In a plastering machine, a rubber wiper closes the gap between the mortar trough and the trowel under it. The wiper lies on a sloping steel lip, and something must press it down evenly along its whole length.

Positions are from the middle of the lip and from its fold.
- Wiper: 3 mm thick, 638 mm long, lying from 12 mm to the lip's edge at 38 mm. Beyond that edge it must flex freely.
- Seven M4 screws, 98 mm apart from -294 to +294 mm, 22 mm from the fold, into nuts fixed in the lip.
- The trough swings between two side plates, whose faces are 319.7 mm from the middle.
- It lies in wet, abrasive mortar and is scraped and hosed every day.
- The wiper wears, so this comes off often.
- 150 a year.

Screws alone would pinch the rubber at seven points and let mortar creep under it between them. A continuous strip spreads the clamping over the 98 mm gaps, if it is stiff enough.

It is 16 mm wide, centred on the screws, so it covers the wiper from 14 to 30 mm. That keeps it out of the fold and 8 mm back from the lip's edge, so the wiper can bend. It is 638 mm long, the same as the rubber, which leaves 0.7 mm to each side plate as the trough swings.

It is 4 mm 304. Under an even 1 N/mm, a 2 mm strip would bow 0.12 mm between two screws, where the rubber, at 60 Shore A, gives less than 0.05 mm; so the middle of each gap would be hardly pressed, and mortar could creep in there. 4 mm bows an eighth as much, 0.12 / 8 = 0.015 mm, so the rubber stays pressed from screw to screw. The screws are M4 x 12, to reach through the nuts. At 4 mm the strip is still thin enough to clear the trowel and to let little mortar lodge against it. Coated steel would lose its paint to the first scraper. The strip is laser-cut with seven 4.5 mm holes and 2 mm corner radii, which are kinder to hands and to the rubber. Both faces are alike, so it can't be fitted wrongly.

CAD program (CadQuery, mm):

```python
"""Seal bar. x runs along the lip from its middle; y = 0 is the line of screws, 22 mm from the lip's fold."""

import cadquery as cq

SHEET = 2
PLATE = 4
THICK = 6
SIDE_T = 3
CLEAR = {3: 3.4, 4: 4.5, 5: 5.5, 6: 6.6, 8: 9, 10: 11}
HEAD_HALF = 325
HEAD_INNER = HEAD_HALF - SIDE_T
RIB_X = HEAD_INNER - SHEET - 1.5 - THICK / 2
SCOOP_HALF = RIB_X + THICK / 2 + 0.5
SEAL_BAR_W = 16
SEAL_SCREWS = range(-294, 295, 98)


# Clamps the rubber wiper to the trough's lip
result = (
    cq.Workplane("XY")
    .box(2 * SCOOP_HALF, SEAL_BAR_W, PLATE, centered=(True, True, False))  # stiff enough to press the wiper between the screws too
    .edges("|Z")
    .fillet(2)
    .faces(">Z")
    .workplane(origin=(0, 0, PLATE))
    .pushPoints([(x, 0) for x in SEAL_SCREWS])
    .hole(CLEAR[4])
)
```
